Pins across the joint between plug and body lock a cylinder. This one stands between a spring and the key pin for the shallowest cut. Distances are from the plug's axis.

- Plug Ø12.95 mm; chambers in plug and body Ø3.
- The key pin's end stands at 4.92 without a key and at 6.47 with the right one, where this part must leave the plug free to turn.
- A blank key pushes the pair out by up to 1.85 from rest.
- The spring is seated at 13.5. Free length 5.4, solid 1.32, rate 0.34 N/mm. It must press with at least 0.4 N at rest and keep 0.5 clear of solid.
- A wrong key may be forced with 2.5 N m, and this pin may stand alone against it.
- Dry graphite only; 100,000 a year.

The spring settles the length. For 0.4 N at rest it may be at most 4.2 mm long, so the driver must reach at least 9.3 mm from the axis. To stay clear of solid with a blank key, it may reach no more than about 9.8 mm. I end it at 9.47 mm, which makes it 4.55 mm long.

Without a key it then stands about 1.55 mm deep in the plug. Forcing 2.5 N m puts 2,500 / 6.475 = 386 N on it. Over a 2.85 mm diameter that is 61 MPa in shear, which brass bears easily, so it is turned from brass rod.

Its edge is the weak spot. A wrong key cut 0.95 mm deep here, instead of 0.6, leaves the driver only 0.35 mm deep in the plug. The 386 N then bears on at most 0.35 × 2.85 = 1.0 mm², which is 387 MPa and above the yield point of hard brass rod, about 310 MPa. The edge will dent, and whether this pin alone still stops the plug must be tried with such a key before the part is released.

The diameter leaves 0.15 mm of play in the chamber. Both ends are alike, flat with a shallow chamfer 0.2 mm wide and 0.08 mm deep, so it can be dropped in either way round.

The model, in FreeCAD:

```python
"""Driver A. Its length makes up for the key pin's, so that all stacks are equally high.

z = 0 is the end at the spring, 9.47 mm from the plug's axis without a key; +Z points to that axis.
"""

import FreeCAD as App
import Part
from FreeCAD import Vector

DIMPLE = {"A": 0.6, "B": 0.95, "C": 1.3, "D": 1.65}
PIN_D = 2.85
DRIVER_CHAMFER = (0.2, 0.08)  # width and depth: a shallow slope
REACH = 2.15  # of the pins' cones past the blade's face, at rest
LIFT = {cut: REACH - depth for cut, depth in DIMPLE.items()}
DRIVER_IN_BODY = 3
cut = "A"

radius = PIN_D / 2
length = DRIVER_IN_BODY + LIFT[cut]
width, depth = DRIVER_CHAMFER

profile = Part.makePolygon(
    [
        Vector(0, 0, 0),
        Vector(radius - width, 0, 0),
        Vector(radius, 0, depth),
        Vector(radius, 0, length - depth),
        Vector(radius - width, 0, length),
        Vector(0, 0, length),
        Vector(0, 0, 0),
    ]
)
driver = Part.Face(profile).revolve(Vector(0, 0, 0), Vector(0, 0, 1), 360)

result = driver
Part.show(result)
```
